Under the load bay of a delivery robot runs a cross member. It supports the bay's plastic floor and holds that floor down.

Work from the top of the steel floor plate (z 0) and the centre line (x 0). The member is welded to that plate. Two 20 mm square tubes, centred at x ±65, butt against its front face and are welded there. On top goes a foam cushion 190 long, 18 wide and 16 thick, whose underside must lie at z 20.

The bay's floor has two hooks at x ±45, z 14.5. Each toe points forward and is up to 2.4 mm wide and 4 high; it reaches 5 mm past the member's rear face. They slide in from behind and need about 0.5 mm of play.

The load is 100 N downward. 1,000 a year, indoors.

A hollow section gives the cushion its height and the hooks somewhere to go. I saw 20 x 20 x 1.5 square tube in S235 to 200 mm with plain ends. That carries the 190 mm cushion, and its flat front face suits the two butting tubes. It lies on the floor plate, so the 100 N passes straight down through its walls and hardly bends it.

The hooks enter two 6 mm holes in the rear wall, 55 and 145 mm from one end. A toe of 2.4 x 4 measures 4.7 mm across its corners, so a round drilled hole leaves about 0.7 mm all round. With the wall only 1.5 mm thick, the toe reaches 3.5 mm behind it. The holes lie 4.5 mm above the tube's middle and still end below its rounded corner. The front wall stays whole.

CAD program (CadQuery, mm):

```python
"""Bearer. The hooks of the bay's floor enter its rear wall, at +y.

The solid starts at one end, on the tube's axis: its x 0 is the brief's x -100, and its z 0 the brief's z 10.
FOOT_Z, FLOOR_TOP and HOOK_Z are heights above the ground; the floor plate's top lies at 180.
"""

import cadquery as cq

SIDES = (1, -1)  # left, right; the robot drives toward -y

FOOT_Z = 177
HOOK_X = 45
HOOK_Z = 194.5
HOOK_HOLE = 6
FLOOR_T = 3
FLOOR_TOP = FOOT_Z + FLOOR_T
TUBE = 20
TUBE_WALL = 1.5
TUBE_R = 2
BEARER_L = 200
BEARER_BORES = [BEARER_L / 2 + side * HOOK_X for side in SIDES]
BEARER_BORE_HIGH = HOOK_Z - FLOOR_TOP - TUBE / 2


def rounded_bar(size, radius):
    return cq.Workplane("YZ").rect(size, size).extrude(BEARER_L).edges("|X").fillet(radius)


bar = rounded_bar(TUBE, TUBE_R).cut(rounded_bar(TUBE - 2 * TUBE_WALL, TUBE_R - TUBE_WALL))

holes = (
    cq.Workplane("XZ", origin=(0, TUBE / 2, 0))
    .pushPoints([(x, BEARER_BORE_HIGH) for x in BEARER_BORES])
    .circle(HOOK_HOLE / 2)
    .extrude(2 * TUBE_WALL, both=True)
)

result = bar.cut(holes)
```
